Please design the deck of a school kit car, 50,000 a year, for indoor use. Everything screws to it with 2.3 mm tapping screws, 4 mm long. Datum: centre of the top face, x across, y toward the motor.

- Four axle brackets: screws at x ±35, y ±37.5 and ±42.5. Their legs hang at x ±37.55 and need backing from the deck's edge. Their inside bend radius is 0.4.
- Motor clamp: screws at x 22.5 and 27.5, y 15 and 40.
- Switch, hung underneath: centre (-30, 25), screws at y 17.5 and 32.5. Its 3.6 × 4 mm knob travels 3 mm along y, reaches 5 mm above the deck's underside and must stand proud.
- Cell tray: screw at (0, -7.5).
- 1.1 mm wires pass at (5, 22.5), (5, 32.5), (-30, -12.5) and (-30, -17.5).

Pupils' add-ons need holes at 5 mm pitch nearly everywhere. A hand presses 50 N at (0, -15); the axles at y ±40 carry it.

All the fixing points fall on a 5 mm grid or on a second grid in its centres, so I fill the deck with both: 474 holes of 1.9 mm, in which a 2.3 mm screw cuts its thread. Drilling that many at 50,000 a year is out of the question, so the plate is moulded in ABS with every hole cored.

It measures 75 × 90 mm, which puts its edge 0.05 mm from the bracket legs. The upper edge is rounded to 0.5 mm to clear their bends.

The hand gives 50 × 25 × 55 / 80 = 859 N mm. At 3 mm thick, with about 48 mm of plastic across a row of holes, that is 12 MPa before the holes concentrate it. At 2 mm it would be 27 MPa. The knob still stands 2 mm proud.

Its window is 6 × 11 mm. Holes that would leave less than 0.9 mm beside a window are omitted. There are also two 10 mm square side windows. Outer edges and windows have 1 degree of draft.

The part in CadQuery (millimetres):

```python
"""Plate. Origin in the centre of the underside: the brief's datum, on the top face, is at z = 3."""

import cadquery as cq

DRAFT = 1.0
PLATE_W, PLATE_L = 75.0, 90.0
PLATE_T = 3.0  # bears a hand that presses the cells in, and gives the screws their thread
PLATE_CORNER = 0.6
PLATE_EDGE_R = 0.5  # the upper edge lies inside the bend of each bracket
GRID = 5.0
GRID_COLUMNS, GRID_ROWS = 15, 18  # a second grid stands in the centres of the first
GRID_HOLE = 1.9
GRID_WEB = 0.9  # least plastic between a hole and a window
SWITCH_AT = (-30.0, 25.0)
SWITCH_WINDOW = (6.0, 11.0)
SIDE_WINDOW_AT = (28.0, -25.0)
SIDE_WINDOW = (10.0, 10.0)  # the windows' inner ends lie under the cell tray


def plate_windows():
    x, y = SIDE_WINDOW_AT
    return [(SWITCH_AT, SWITCH_WINDOW), ((x, y), SIDE_WINDOW), ((-x, y), SIDE_WINDOW)]


def grid_points(columns, rows):
    return [
        ((i - (columns - 1) / 2) * GRID, (j - (rows - 1) / 2) * GRID)
        for i in range(columns)
        for j in range(rows)
    ]


def grid_holes():
    """Both grids, less the holes that would break into a window."""
    spots = grid_points(GRID_COLUMNS, GRID_ROWS) + grid_points(GRID_COLUMNS - 1, GRID_ROWS - 1)
    keep = GRID_HOLE / 2 + GRID_WEB
    return [
        (px, py)
        for px, py in spots
        if all(abs(px - x) > w / 2 + keep or abs(py - y) > l / 2 + keep for (x, y), (w, l) in plate_windows())
    ]


def rounded_rect(width, length):
    return cq.Sketch().rect(width, length).vertices().fillet(PLATE_CORNER)


holes = grid_holes()
plate = (
    cq.Workplane("XY")
    .placeSketch(rounded_rect(PLATE_W, PLATE_L))
    .extrude(PLATE_T, taper=DRAFT)
    .faces(">Z")
    .edges()
    .fillet(PLATE_EDGE_R)
)
for (x, y), size in plate_windows():
    window = (
        cq.Workplane("XY", origin=(x, y, PLATE_T))
        .placeSketch(rounded_rect(*size))
        .extrude(-PLATE_T, taper=DRAFT)
    )
    plate = plate.cut(window)
plate = plate.cut(cq.Workplane("XY").pushPoints(holes).circle(GRID_HOLE / 2).extrude(PLATE_T))

result = plate
```
